This link joins a welding robot's lower arm to its forearm. Datum: the elbow axis at the arm's middle plane.

- It swings in a fork 134 wide.
- Near side: a gear output 76 across, its face 36.5 from the middle, twelve M4 on a 57 circle and a 5 mm dowel. The gear's body is 90 across. Its flange, 115 across, reaches in to 52.5 from the middle, and the heads of its screws to 48.5.
- Far side: a bearing 80 × 100 × 10, starting 67 out; it must run true to the gear.
- The roll axis points forward, 40 up. Its gear seats 147 ahead: body 63, flange 84, twelve M3 on 74.
- The roll motor, 40 square, hangs on two M5 posts, 32 to each side and 84 up, that end 112 ahead. It goes in from above.
- A conduit bracket: two M6, 127 and 152 ahead, 28 up, 68 out on the far side.
- A cover closes the top on three M4. On the same face an earth screw and the harness's bracket take one M4 each.
- A calibration plug, M6 with a 16 mm collar: near side, 119 ahead, 42 up.

A 7 mm harness passes from the bearing into the roll gear. Peak torque is 155 N m at the elbow. At one end of the swing a 25 mm stop buffer strikes the roof ahead of the motor opening; at the other end a second one strikes the underside, 134 ahead. 1,000 a year.

Two gears, a motor and a harness share one hollow link, so I make it a cored sand casting in A356-T6 with a 5 mm wall. Only the seats and joint faces are milled. The sides are faced 66 from the middle, 1 mm clear of the fork each way.

The gear output bolts to a 9 mm web. At peak its screws share 155 / 0.0285 = 5.4 kN, or 450 N each.

The bearing's journal is 80 outside and bored to 69, so the harness enters through it. To make it run true, the output's register is 76.1 and the dowel's hole is a radial slot. The housing can then be shifted before the screws are tightened.

The top is cut away 76 above the axis, from 112 ahead to the rear, which opens the motor's space. Ahead of that cut the roof is 8 to 9 thick, because a stop buffer lands there. The other buffer lands on the underside, where the wall is only 5 mm and the front wall backs less than half of the buffer. Whether it bears a strike at speed is still to be worked out, before the core box is made. If it doesn't, the wall is thickened inward, where 30 mm are free below the roll gear. The screws through the motor's posts hold in bosses under the same roof, where they reach 11 mm into 14 mm of thread.

The model, in FreeCAD:

```python
"""Elbow housing."""

import FreeCAD as App
import Part
from FreeCAD import Vector
import math

ELBOW_OFFSET = 40
CENTRE = (0, 0)
AXIS_4 = (0, ELBOW_OFFSET)  # y, z on the elbow
STOCK = 2  # left on castings for machining
DRAFT = math.tan(math.radians(2))
LEAD_IN = 0.5
PITCH = {3: 0.5, 4: 0.7, 5: 0.8, 6: 1, 8: 1.25, 10: 1.5, 12: 1.75}
CLEAR = {3: 3.4, 4: 4.5, 5: 5.5, 6: 6.6, 8: 9, 10: 11, 12: 13.5}
ZERO_NOTCH = 4  # at an axis's zero, a gauge blade drops into a notch on each side of its seam


def sense(side):
    return -1 if side[0] == "-" else 1


def spot(side, at, level):
    """The point at that level along the side's axis; at holds the other two of x, y, z."""
    k = "XYZ".index(side[-1])
    return Vector(*at[:k], level, *at[k:])


def polar(radius, angle, about=CENTRE):
    return about[0] + radius * math.cos(math.radians(angle)), about[1] + radius * math.sin(math.radians(angle))


def seat(side, at, level, seam=11):
    """The place of a piece whose z looks toward that side, with the seam of its round faces at that angle."""
    across, up = spot(side, polar(1, seam), 0), spot(side, CENTRE, sense(side))
    return App.Placement(spot(side, at, level), App.Rotation(across, up.cross(across), up, "ZXY"))


def bolt_circle(d, count, about=CENTRE):
    """Holes that straddle the centre lines."""
    return [polar(d / 2, (k + 0.5) * 360 / count, about) for k in range(count)]


def corners(u0, u1, v0, v1):
    return [(u0, v0), (u1, v0), (u1, v1), (u0, v1)]


def rod(side, at, d, start, end, end_d=None, seam=7):
    """A cylinder, or a cone that ends at end_d, between two levels."""
    height = abs(end - start)
    if end_d is None:
        piece = Part.makeCylinder(d / 2, height)
    else:
        piece = Part.makeCone(d / 2, end_d / 2, height)
    piece.Placement = seat(("+" if end > start else "-") + side[-1], at, start, seam)
    return piece


def boss(side, at, d, root, tip, seam=7):
    """A drafted boss, d across at its tip."""
    return rod(side, at, d + 2 * DRAFT * abs(tip - root), root, tip, d, seam)


def ring(arcs):
    """A closed wire of three-point arcs with straight lines between them."""
    edges = []
    for arc, after in zip(arcs, arcs[1:] + arcs[:1]):
        edges += [Part.Arc(*arc).toShape(), Part.makeLine(arc[2], after[0])]
    return Part.Wire(edges)


def prism(side, outline, start, end, radius=0):
    """An extruded outline; only square corners can have a radius."""
    points = [spot(side, at, start) for at in outline]
    if radius:
        arcs = []
        for before, point, after in zip(points[-1:] + points[:-1], points, points[1:] + points[:1]):
            back = (before - point).normalize() * radius
            on = (after - point).normalize() * radius
            arcs.append((point + back, point + (back + on) * (1 - math.sqrt(0.5)), point + on))
        wire = ring(arcs)
    else:
        wire = Part.makePolygon(points + points[:1])
    return Part.Face(wire).extrude(spot(side, CENTRE, end - start))


def spline(points, knots, first, last):
    """A cubic edge through points at the given knots, with its derivatives at both ends."""
    n = len(points)
    rows = [(points[0] + first * ((knots[1] - knots[0]) / 3), 0)]  # each pole is rest + share * next pole
    for i in range(1, n - 1):
        back, here, on = knots[i - 1:i + 2]
        low = (on - here) ** 2 / ((on - back) * (on - knots[max(i - 2, 0)]))
        high = (here - back) ** 2 / ((on - back) * (knots[min(i + 2, n - 1)] - back))
        rest, share = rows[-1]
        pivot = 1 - low - high + low * share
        rows.append(((points[i] - rest * low) * (1 / pivot), -high / pivot))
    poles = [points[-1], points[-1] - last * ((knots[-1] - knots[-2]) / 3)]
    for rest, share in reversed(rows[1:]):
        poles.append(rest + poles[-1] * share)
    poles += [rows[0][0], points[0]]
    poles.reverse()
    bspline = Part.BSplineCurve()
    bspline.buildFromPolesMultsKnots(poles, [4] + [1] * (n - 2) + [4], knots, False, 3)
    return bspline.toShape()


def curve(side, outline, level, like):
    """A smooth closed curve through an outline, paced like another, in six stretches that join tangentially."""
    count = len(outline)
    points = [spot(side, at, level) for at in outline * 2]
    steps = [math.dist(a, b) for a, b in zip(like, like[1:] + like[:1])] * 2

    def heading(k):
        before = (points[k] - points[k - 1]) * (1 / steps[k - 1])
        after = (points[k + 1] - points[k]) * (1 / steps[k])
        return (before * steps[k] + after * steps[k - 1]).normalize() * ((before.Length + after.Length) / 2)

    def stretch(a, b):
        run = sum(steps[a:b])
        knots = [sum(steps[a:k]) / run for k in range(a, b + 1)]
        return spline(points[a:b + 1], knots, heading(a) * run, heading(b) * run)

    joins = [1 + count * k // 6 for k in range(7)]
    return Part.Wire([stretch(a, b) for a, b in zip(joins, joins[1:])])


def oval(half, low, high, full):
    """A section across x: an ellipse if full is 2, squarer as it rises."""
    rays = [polar(1, k * 15 - 90) for k in range(24)]
    reach = [(abs(u) ** full + abs(v) ** full) ** (-1 / full) for u, v in rays]
    return [(half * u * r, (low + high) / 2 + (high - low) / 2 * v * r) for (u, v), r in zip(rays, reach)]


def hull(rows):
    """A loft along x through rows of x, half width, bottom, top and fullness."""
    like = oval(*rows[0][1:])
    return Part.makeLoft([curve("X", oval(*sizes), x, like) for x, *sizes in rows], True, False, False, 8)


def turned(profile):
    """A round piece from (diameter, z) points."""
    points = [Vector(d / 2, 0, z) for d, z in profile]
    return Part.Face(Part.makePolygon(points + points[:1])).revolve(Vector(0, 0, 0), Vector(0, 0, 1), 360)


# The features: each gives the solids that it takes away.


def pocket(side, outline, top, floor, radius=0):
    return [prism(side, outline, floor, top + sense(side), radius)]


def holes(side, spots, top, profile):
    tools = []
    for at in spots:
        tool = turned(profile)
        tool.Placement = seat(side, at, top)
        tools.append(tool)
    return tools


def bore(side, spots, d, top, floor, fit=False):
    depth = abs(top - floor)
    mouth = [(d + 2 * LEAD_IN + 0.6, 0.3), (d, -LEAD_IN)] if fit else [(d, 0.3)]
    return holes(side, spots, top, [(0, 0.3), *mouth, (d, -depth), (0, -depth)])


def tapped(side, spots, d, top, floor, through=False):
    depth = abs(top - floor)
    bottom = [(0, -depth)]
    if not through:
        # the drill that goes before the tap
        pilot, deep = d - PITCH[d], depth + 3 * PITCH[d]
        bottom = [(pilot, -depth), (pilot, -deep), (0, -deep - pilot / 2 * math.tan(math.radians(20)))]
    return holes(side, spots, top, [(0, 0.3), (d, 0.3), (d, -depth), *bottom])


def spigot(side, at, d, outer, top, floor, fit=False):
    s = sense(side)
    edge = top - s * LEAD_IN
    kept = rod(side, at, d, floor, edge if fit else top + s)
    if fit:
        kept = kept.fuse(rod(side, at, d, edge, edge + 2 * s, d - 4))
    return [rod(side, at, outer, floor, top + s).cut(kept)]


def slot(side, d, start, end, top, floor):
    heading = math.degrees(math.atan2(end[1] - start[1], end[0] - start[0]))
    arcs = [[spot(side, polar(d / 2, angle + turn, at), floor) for turn in (-90, 0, 90)]
            for at, angle in ((end, heading), (start, heading + 180))]
    return [Part.Face(ring(arcs)).extrude(spot(side, CENTRE, top + sense(side) - floor))]


def zero_notch(side, about, angle, inner, outer, top, depth=3):
    """Runs outward between two radii."""
    return slot(side, ZERO_NOTCH, polar(inner, angle, about), polar(outer, angle, about), top, top - sense(side) * depth)


def pin_slot(side, d, radius, angle, top, floor):
    """Runs outward, so that a dowel in it clocks the piece but does not centre it."""
    return slot(side, d, polar(radius - 0.5, angle), polar(radius + 0.5, angle), top, floor - sense(side) * 0.5)


REDUCER_25 = {"out_z": 25, "out_d": 76, "out_pcd": 57}
REDUCER_17 = {"pcd": 74, "body": 63}
REGISTER = 3  # depth of the recess that centres a link on an output
OUTPUT_PIN_D = 5  # the dowel that clocks a link on the output
STAGE_4_CENTRES = 40
PLATE_4_SLOTS, PLATE_4_SCREW = [(-4, -32), (-4, 32)], 5
ELBOW_BEARING = (80, 100, 10)  # 6816
HEAD_RADIUS = 64
ARM_FACE = 77
FORK_GAP = 67
NOTCH_3 = 160
REDUCER_3_SEAT = -61.5
ROLL_SEAM, ROLL_D = -163, 130
ELBOW_ROWS = [(-141, 66, -28, 108, 2), (-116, 65.2, -32, 109, 2.2), (-91, 64.5, -41, 109, 2.4), (-65, 64.5, -51, 109, 2.6), (-34, 64.5, -62, 108, 2.9), (-3, 64.5, -67, 106, 3),
              (26, 64.5, -61, 100, 3), (49, 63, -46, 87, 3), (64, 57, -28, 70, 3), (73, 45, -7, 52, 2.8), (78, 27, 11, 35, 2.5)]
ELBOW_ROOM = [(-137, 61, -23, 103, 2), (-116, 60, -27, 104, 2.2), (-91, 59.5, -35, 104, 2.4), (-65, 59.5, -45, 104, 2.6), (-34, 59.5, -56, 103, 2.9), (-3, 59.5, -61, 101, 3),
              (25, 59.5, -56, 95, 3), (46, 58, -42, 83, 3), (60, 53, -25, 67, 3), (68, 42, -6, 51, 2.8), (73, 25, 12, 34, 2.5)]
ELBOW_FACE, ELBOW_BARREL_D = 66, 125
ELBOW_RIM_AT, ELBOW_RIM_D = (-1, 8), 132  # stands round the head of the lower arm
BEAD_AT, BEAD_RADIUS = -141.5, 2.7
MARK_PAD = corners(ROLL_SEAM - STOCK, -152, 33, 47)
REDUCER_4_SEAT = -147
OUTPUT_3 = REDUCER_3_SEAT + REDUCER_25["out_z"]
ELBOW_REGISTER = REDUCER_25["out_d"] + 0.1  # room to set the journal true to the reducer
LID_FRONT = -112
LID_LEVEL = 76
ROOF_UNDER = 100  # ahead of the cover the roof is thick: axis 3's rear buffer lands on it
MOTOR_4_BOSSES = [(y, ELBOW_OFFSET + STAGE_4_CENTRES - x) for x, y in PLATE_4_SLOTS]
LID_SCREWS = [(-64, 45), (14, 44), (42, 0)]
ELBOW_EARTH, ELBOW_BRACKET = (-30, 43), (28, 13)
ELBOW_PLUG, ELBOW_SOCKET = (-119, 42), (56, 41)
PLUG_SINK = 2  # its collar passes under the fork's cheek
GUIDE_FACE, GUIDE_SCREWS = 68, [(-152, 28), (-127, 28)]  # the pad of the conduit's bracket
ELBOW_CUTS = [
    pocket("-Y", corners(-66, 70, -68, 68), -ELBOW_FACE - STOCK, -ELBOW_FACE),
    bore("-Y", [CENTRE], 118, -ELBOW_FACE, OUTPUT_3 - 7),
    bore("-Y", [CENTRE], 108, OUTPUT_3 - 7, OUTPUT_3 - REGISTER),
    bore("-Y", [CENTRE], ELBOW_REGISTER, OUTPUT_3 - REGISTER, OUTPUT_3, True),
    bore("-Y", bolt_circle(REDUCER_25["out_pcd"], 12), CLEAR[4], OUTPUT_3, OUTPUT_3 + 9 + STOCK),
    pin_slot("-Y", OUTPUT_PIN_D, REDUCER_25["out_pcd"] / 2, 0, OUTPUT_3, OUTPUT_3 + 9 + STOCK),
    bore("-Y", [ELBOW_PLUG], 18, -ELBOW_FACE, PLUG_SINK - ELBOW_FACE),
    tapped("-Y", [ELBOW_PLUG], 6, PLUG_SINK - ELBOW_FACE, PLUG_SINK - ELBOW_FACE + 9),
    tapped("-Y", [ELBOW_SOCKET], 8, -ELBOW_FACE, -ELBOW_FACE + 12),
    bore("+Y", [CENTRE], 90, ARM_FACE + STOCK, ARM_FACE),
    spigot("+Y", CENTRE, ELBOW_BEARING[0] + 0.02, 130, ARM_FACE, FORK_GAP, True),
    spigot("+Y", CENTRE, 86, 130, FORK_GAP, ELBOW_FACE),
    bore("+Y", [CENTRE], 69, ARM_FACE, 50, True),
    bore("+Y", [CENTRE], 67, OUTPUT_3 + 9 + STOCK, OUTPUT_3 + 9),
    bore("+Y", GUIDE_SCREWS, 22, GUIDE_FACE + STOCK, GUIDE_FACE),
    tapped("+Y", GUIDE_SCREWS, 6, GUIDE_FACE, GUIDE_FACE - 16, True),
    zero_notch("+Y", CENTRE, NOTCH_3, HEAD_RADIUS, HEAD_RADIUS + 8, ELBOW_FACE, 3.5),
    pocket("+Z", corners(LID_FRONT, 85, -78, 78), 110, LID_LEVEL, 11),
    tapped("+Z", [*LID_SCREWS, ELBOW_EARTH, ELBOW_BRACKET], 4, LID_LEVEL, LID_LEVEL - 9, True),
    pocket("-X", corners(-68, 68, -28, 108), ROLL_SEAM - STOCK, ROLL_SEAM),
    bore("-X", [AXIS_4], 88, REDUCER_4_SEAT - STOCK, REDUCER_4_SEAT),
    bore("-X", [AXIS_4], REDUCER_17["body"], REDUCER_4_SEAT, -134, True),
    zero_notch("-X", AXIS_4, 270, ROLL_D / 2 - 1, ROLL_D / 2 + 4, ROLL_SEAM),
    tapped("-X", bolt_circle(REDUCER_17["pcd"], 12, AXIS_4), 3, REDUCER_4_SEAT, REDUCER_4_SEAT + 11),
    bore("-X", MOTOR_4_BOSSES, 7, REDUCER_4_SEAT - STOCK, LID_FRONT - 14),
    tapped("-X", MOTOR_4_BOSSES, PLATE_4_SCREW, LID_FRONT - 14, LID_FRONT, True),
]


def lid_space(back):
    """All that lies on the cover's side of the parting, set back from it."""
    return prism("Z", corners(LID_FRONT + back, 200, -150, 150), LID_LEVEL + back, 250)


def elbow_outer():
    rough = ELBOW_FACE + STOCK
    outer = hull(ELBOW_ROWS)
    outer = outer.fuse(rod("X", AXIS_4, ROLL_D, ROLL_SEAM - STOCK, ELBOW_ROWS[0][0]))
    # seams lie where a notch or another boss interrupts the face
    outer = outer.fuse([boss("Y", CENTRE, ELBOW_BARREL_D, way * 12, way * rough, seam) for way, seam in ((1, NOTCH_3), (-1, 36))])
    outer = outer.fuse([boss("Y", ELBOW_RIM_AT, ELBOW_RIM_D, way * 12, way * (ELBOW_FACE - 0.5), -90) for way in (1, -1)])
    bead = Part.makeTorus(ROLL_D / 2 - 0.3, BEAD_RADIUS)
    bead.Placement = seat("+X", AXIS_4, BEAD_AT)
    outer = outer.fuse(bead)
    outer = outer.fuse(prism("Y", MARK_PAD, -60, -ELBOW_FACE))
    outer = outer.fuse([
        boss("Y", CENTRE, 84, 60, ARM_FACE + STOCK),
        boss("Y", ELBOW_PLUG, 17, -50, -ELBOW_FACE),
        boss("Y", ELBOW_SOCKET, 16, -40, 0.5 - rough, 216),
    ])
    outer = outer.fuse([boss("Y", at, 18, 55, GUIDE_FACE + STOCK) for at in GUIDE_SCREWS])
    outer = outer.cut([boss("Y", CENTRE, d, -rough - 1, floor - STOCK) for d, floor in ((112, OUTPUT_3 - 7), (103, OUTPUT_3 - REGISTER), (71, OUTPUT_3))])
    return outer.cut(lid_space(STOCK)).removeSplitter()


def elbow_room():
    room = hull(ELBOW_ROOM)
    room = room.cut([rod("Y", CENTRE, 128, -70, OUTPUT_3, seam=-90), rod("Y", CENTRE, 122, OUTPUT_3, OUTPUT_3 + 9 + STOCK, 80)])
    room = room.cut([
        rod("Y", ELBOW_PLUG, 11, -70, -50),
        rod("Y", ELBOW_SOCKET, 15, -70, -46, seam=216),
        *(rod("Y", at, 22, 52, 70, seam=180) for at in GUIDE_SCREWS[1:]),
    ])
    behind = LID_FRONT + STOCK + 1
    room = room.cut([
        prism("X", corners(-70, 70, ROOF_UNDER, 120), -150, behind),
        *(prism("X", corners(y - 8, y + 8, z - 7.5, 120), -150, behind, 7) for y, z in MOTOR_4_BOSSES),
    ])
    x, y = ELBOW_BRACKET
    room = room.cut(prism("Z", [(x - 5, y - 5), (x - 5, y + 5), (82, y + 5), (82, -4), (x + 10, -4), (x + 10, y - 5)], LID_LEVEL - 9, 120, 3))
    room = room.cut([prism("Z", corners(x - 5, x + (5 if y else 40), y - 5, y + (30 if y else 5)), LID_LEVEL - 9, 120, 4) for x, y in (*LID_SCREWS, ELBOW_EARTH)])
    room = room.fuse([
        rod("X", AXIS_4, 59, -160, -130),
        rod("X", AXIS_4, 119, -172, REDUCER_4_SEAT - STOCK),
        rod("Y", CENTRE, 64, 30, 85),
        rod("Y", CENTRE, 108, 20, 60.5),
        rod("Y", ELBOW_RIM_AT, ELBOW_RIM_D - 15, 20, 60.5, seam=-90),
    ])
    return room.fuse(rod("Y", CENTRE, 38, OUTPUT_3 - STOCK, -20)).removeSplitter()


housing = elbow_outer().cut(elbow_room()).removeSplitter()
for cut in ELBOW_CUTS:
    housing = housing.cut(cut)

result = housing
Part.show(result)
```
